- Holds the main switch in the front of a 1U power strip; 20,000 a year.
- Datum: middle of a 43 mm bay, at the front face. The switch's centre lies 3.5 mm towards the cord end.
- Switch: cut-out 22 mm along the strip × 30 mm across, bezel 25 × 32 mm. Its snaps hold a panel 1.5 mm thick. The rocker's raised end stands 8.2 mm above the panel.
- Nothing may stand more than 2 mm proud of the front.
- Housing: 40.8 mm wide inside, with rails 1.4 mm wide from 10.5 to 12 mm down. Lips from 15.9 to 17.1 mm off centre begin 12.25 mm down, on a shelf 14.25 mm down.
- The next cover, away from the cord, has room under its edge for a tongue: 33.9 mm wide, 2.95 mm long, from 2 to 4 mm down.
- A finger works the switch daily.

The rocker sets the shape. On a flush panel it would stand 8.2 mm proud, so the panel is sunk 7 mm and the raised end shows by 1.2 mm.

The seat is 25.8 × 38.2 mm at the face and narrows by 1 degree a side, which still clears the 25 × 32 mm bezel at the bottom. Its floor is 1.5 mm thick, as the switch's snaps need, around a 22 × 30 mm cut-out.

The seat's floor ends 8.5 mm down, above the rails. That leaves the skirts free for their grooves, which start 10.5 mm down and are 0.3 mm higher than the rails, so that the carrier slides in without binding.

It is one moulding in flame-retardant PC-ABS: the cavity forms the sunken seat, the core the cut-out, and a slide on each side the skirt's groove, which is an undercut 1.4 mm deep. The end away from the cord carries a tongue 2.2 mm long, which reaches under the next cover and closes the seam. It keeps that length over its whole width of 33.4 mm, because the next cover has no socket's well to clear. A notch for a well, 7.9 mm wide, would leave the tongue 0.24 mm long in the middle against a seam of 0.2 mm, so a small shift of the covers would open a slit.

The part in OpenSCAD (millimetres):

```openscad
// Switch carrier.

$fn = 96;

SIDE = 44;
PITCH = 43;
DRAFT = 1;
FINE_DRAFT = 0.5;
PROFILE_WALL = 1.6;
INSIDE = SIDE / 2 - PROFILE_WALL;
// rails that hold the modules
RAIL_DOWN = 10.5;
RAIL_H = 1.5;
RAIL_W = 1.4;
PLATE = 2;
SEAM = 0.3;
PLAY = 0.25;
END_PLAY = 0.2;
MODULE_L = PITCH - END_PLAY;
MODULE_W = 2 * (INSIDE - PLAY);
SKIRT = 2.8;
SKIRT_H = 14;
ROOT_R = 0.5;
LIFT = 0.3;
// a tongue closes the seam under the next module
LAP_L = 2.2;
LAP_W = 33.4;
LAP_T = 1.1;
LAP_PLAY = 0.1;
SEAT_X = -3.5;
SEAT_L = 25.8;
SEAT_W = 38.2;
SEAT_DEEP = 7;
CUTOUT_L = 22;
CUTOUT_W = 30;
SEAT_WALL = 1.5;

eps = 0.01;

// A block that hangs from z = 0 and narrows downwards by its draft.
module block(l, w, h, draft = 0) {
    narrowing = 2 * h * tan(draft);
    mirror([0, 0, 1])
        linear_extrude(h, scale = [(l - narrowing) / l, (w - narrowing) / w])
            square([l, w], center = true);
}

// A groove along x, centred on its axis, with chamfered mouths at both ends.
module groove(length) {
    w = 2 * RAIL_W;
    h = RAIL_H + LIFT;
    flare = SEAM + eps;
    cube([length + 2 * eps, w, h], center = true);
    for (end = [0, 1])
        mirror([end, 0, 0])
            translate([length / 2 - SEAM, 0, 0])
                rotate([90, 0, 90])
                    linear_extrude(flare, scale = [(w + 2 * flare) / w, (h + 2 * flare) / h])
                        square([w, h], center = true);
}

// A module's outside, face at z = 0, with the grooves that ride on the profile's rails.
module module_blank(length) {
    difference() {
        hull() {
            block(length - 2 * SEAM, MODULE_W, SKIRT_H);
            translate([0, 0, -SEAM])
                block(length, MODULE_W - 2 * SEAM, SKIRT_H - 2 * SEAM);
        }
        for (side = [-1, 1])
            translate([0, side * MODULE_W / 2, -RAIL_DOWN - (RAIL_H + LIFT) / 2])
                groove(length);
    }
}

// The space between the skirts, open at the bottom and rounded under the plate.
module inside(plate) {
    below = 2 * ROOT_R;
    foot = MODULE_W / 2 - SKIRT + below * tan(FINE_DRAFT);
    root = MODULE_W / 2 - SKIRT - (SKIRT_H - plate) * tan(FINE_DRAFT);
    rotate([90, 0, 90])
        linear_extrude(2 * PITCH, center = true)
            offset(r = ROOT_R)
                offset(delta = -ROOT_R)
                    polygon([
                        [-foot, -SKIRT_H - below],
                        [foot, -SKIRT_H - below],
                        [root, -plate],
                        [-root, -plate]
                    ]);
}

// The chamfers at its ends are the seams, and lead it onto the rails; its tongue
// has no notch, as the next cover has no socket's well.
module cover(plate) {
    difference() {
        module_blank(MODULE_L);
        inside(plate);
    }
    // root
    translate([MODULE_L / 2 - LAP_T / 2, 0, -PLATE + eps])
        block(LAP_T, LAP_W, LAP_PLAY + LAP_T + eps);
    // tongue
    translate([MODULE_L / 2 + (LAP_L - LAP_T) / 2, 0, -PLATE - LAP_PLAY])
        block(LAP_L + LAP_T, LAP_W, LAP_T);
}

module carrier() {
    difference() {
        union() {
            cover(PLATE);
            translate([SEAT_X, 0, 0])
                block(SEAT_L + 2 * SEAT_WALL, MODULE_W - SEAT_WALL, SEAT_DEEP + SEAT_WALL, DRAFT);
        }
        translate([SEAT_X, 0, eps]) {
            block(SEAT_L + 2 * eps * tan(DRAFT), SEAT_W + 2 * eps * tan(DRAFT), SEAT_DEEP + eps, DRAFT);
            block(CUTOUT_L, CUTOUT_W, SKIRT_H + eps);
        }
    }
}

carrier();
```
